The cover closes the oil-filled outer end of a reducer in a robot's wrist, in stone and wood dust. Measured from the outer face of the reducer's 238 mm flange, a 190 mm spigot stands 10 mm proud with an O-ring at 5 mm, and twelve M8 screws on a 215 mm circle pass through cover and flange into the wrist casting, so they also hold the reducer against a peak torque of 3.6 kN·m. The oil is filled and drained here through M10 × 1 plugs, and 200 covers are needed a year.

Everything about this part is round, so I turn it from 6061-T6, inside first and then outside.

The bore is 190 mm and 10.5 deep, which leaves 0.5 mm over the spigot, so the cover seats on the flange. Its mouth opens by 1.2 mm over 2.1 mm, so the O-ring is not cut. The outside matches the flange at 238. The dome rises to 32 mm and is 12 thick in the middle.

Sixteen-millimetre counterbores take the M8 heads with their washers and leave 10 mm under them. At peak torque the joint needs 3,600 / (12 × 0.15 × 0.1075) = 18.6 kN a screw. A bare head would bear on a ring from 9 to 12.33 mm, or 56 mm², so that is about 330 N/mm², a fifth over the alloy's yield of 276. The heads would sink in and the joint could slip. So I put a hardened washer under each head, 8.4 × 15 × 1.6 mm, which fits the counterbore and brings the pressure down to 165 N/mm², or to 265 at the 30 kN or so that a class 12.9 screw can give. With the washer, an M8 × 40 screw still reaches 40 − 1.6 − 10 − 15 = 13.4 mm into the casting. The tightening torque still has to be proved by test.

Two plug holes lie 60 mm to either side of the centre. One fills while the other vents or drains.

CAD program (FreeCAD, mm):

```python
"""A5 cover."""

import math
import FreeCAD as App
import Part
from FreeCAD import Vector

LEAD = 0.5  # lead-in chamfer
SEAL_LEAD = (1.2, 2.08)  # the 30 degree lead-in of a bore that an O-ring enters: width, length
CLEAR = {3: 3.4, 4: 4.5, 5: 5.5, 6: 6.6, 8: 9, 10: 11, 12: 13.5, 16: 17.5, 20: 22, 24: 26}
DRAIN_D, DRAIN_L, DRAIN_SEAT = 10, 8, 16  # the small plugs, DIN 908


def polar(r, angle):
    return r * math.cos(math.radians(angle)), r * math.sin(math.radians(angle))


def ring(count, circle, first=0):
    return [polar(circle / 2, first + 360 * k / count) for k in range(count)]


def outline(points):
    """A closed face in the XZ plane through points (x, z), or (x, z, corner radius)."""
    places = [Vector(p[0], 0, p[1]) for p in points]
    corners = []
    for i, point in enumerate(points):
        corner = places[i]
        if len(point) == 2:
            corners.append([corner])
            continue
        radius = point[2]
        back = (places[i - 1] - corner).normalize()
        ahead = (places[(i + 1) % len(places)] - corner).normalize()
        half = back.getAngle(ahead) / 2
        length = radius / math.tan(half)
        middle = (back + ahead).normalize() * (radius / math.sin(half) - radius)
        corners.append([corner + back * length, corner + middle, corner + ahead * length])

    edges = []
    for i, corner in enumerate(corners):
        edges.append(Part.LineSegment(corners[i - 1][-1], corner[0]).toShape())
        if len(corner) == 3:
            edges.append(Part.Arc(*corner).toShape())
    return Part.Face(Part.Wire(edges))


def round_piece(outside, inside):
    """Revolves what lies between an outer and an inner line, both rising along z."""
    return outline(outside + inside[::-1]).revolve(Vector(0, 0, 0), Vector(0, 0, 1), 360)


BOLT_COUNT, BOLT_SIZE, BOLT_CIRCLE, BOLT_FIRST = 12, 8, 215, 15
DOME_RIM, DOME_H = 10, 32  # on the rim, a hardened washer 8.4 x 15 x 1.6 lies under each M8 head
DOME_LINES = ([(118.5, 0), (119, LEAD), (119, 14, 4), (90, 26, 60), (40, DOME_H, 200), (0, DOME_H)],
              [(95 + SEAL_LEAD[0], 0), (95, SEAL_LEAD[1]), (95, 10.5), (84, 10.5), (74, 20), (0, 20)])
DOME_PLUGS = [(60, 0), (-60, 0)]
PLUG_Z = 28

cuts = []
for x, y in ring(BOLT_COUNT, BOLT_CIRCLE, BOLT_FIRST):
    cuts.append(Part.makeCylinder(16 / 2, 13, Vector(x, y, DOME_RIM)))
    cuts.append(Part.makeCylinder(CLEAR[BOLT_SIZE] / 2, DOME_RIM + 2, Vector(x, y, -1)))
for x, y in DOME_PLUGS:
    thread = DRAIN_L + 2
    cuts.append(Part.makeCylinder(DRAIN_SEAT / 2, 4 + 1, Vector(x, y, PLUG_Z)))
    cuts.append(Part.makeCylinder(DRAIN_D / 2, thread + 1, Vector(x, y, PLUG_Z - thread)))

cover = round_piece(*DOME_LINES).cut(cuts)

result = cover
Part.show(result)
```
